- One of two bars under a cargo drone. The parcel hangs from them and the battery tray stands on them.
- Datum: the rail's middle, y toward the tail.
- Each end sits in a bracket's socket: bore 14.2 mm, 14 mm deep, floors at y = ±159.8. The brackets are fixed, so the rail is trapped between them.
- Two tray blocks, 14.2 mm bore and 12 mm long, slide on at y = -75 and y = 88. Each is held by a vertical M3 bolt right through.
- At 2 g each rail carries 98 N of parcel, taken in the middle, and 27 N of battery at each block.
- Used outdoors, 600 a year.

A straight bar between two sockets is best left as stock, so I saw it from drawn 6061 tube, 14 mm outside, and drill it in a jig. The length is 319.6 mm, from floor to floor, so it needs no fastening at its ends.

The wall is my choice. With 1.5 mm the tube has a section modulus of 167 mm³. The load bends it with 9.4 N m in the middle, which makes 56 MPa.

The bolt holes run vertically and so cut the most stressed fibres, top and bottom. They leave 110 mm³, but the moment at the front one is only 5.8 N m: 53 MPa, no worse than the middle. Even with the rise at the holes' edges this stays below the yield of about 240 MPa.

Both holes are 3.4 mm. They also stop the rail from turning.

CAD program (CadQuery, mm):

```python
"""Rail. It lies along x here: +x is the brief's +y, toward the tail."""

import math
import cadquery as cq

M3_CLEAR = 3.4
GEAR_WALL = 1.5
STRUT_R = 218
STRUT_PIVOT = 12
STRUT_OUT = STRUT_R * math.cos(math.radians(30)) + STRUT_PIVOT / 2
TEE_AT = 52
LEG_X = STRUT_OUT * math.cos(math.radians(30)) - TEE_AT / 2
LEG_Y = STRUT_OUT / 2 + TEE_AT * math.cos(math.radians(30))
KNEE_Z = 420
SKID_X = 250
HEEL_Y = 290
SKID_Z = 19.4
BRACE_Z = 343
KNEE, HEEL = cq.Vector(LEG_X, LEG_Y, KNEE_Z), cq.Vector(SKID_X, HEEL_Y, SKID_Z)
SHIN = (HEEL - KNEE).normalized()
BRACE_AT = KNEE + SHIN * ((BRACE_Z - KNEE_Z) / SHIN.z)
RAIL_D = 14
RAIL_SEAT = 11
TRAY_BOLT_Y = (-75, 88)


def facing(point, way):
    """The place whose z points along way."""
    return cq.Plane(origin=point, normal=way)


def gear_tube(diameter, half, holes=()):
    """Along x about its middle; holes: (diameter, x, way)."""
    tube = (
        cq.Workplane("YZ")
        .circle(diameter / 2)
        .circle(diameter / 2 - GEAR_WALL)
        .extrude(half, both=True)
    )
    for size, x, way in holes:
        tube = tube.cut(
            cq.Workplane(facing((x, 0, 0), way)).circle(size / 2).extrude(diameter, both=True)
        )
    return tube


RAIL = (RAIL_D, BRACE_AT.y - RAIL_SEAT, [(M3_CLEAR, y, (0, 0, 1)) for y in TRAY_BOLT_Y])

result = gear_tube(*RAIL)
```
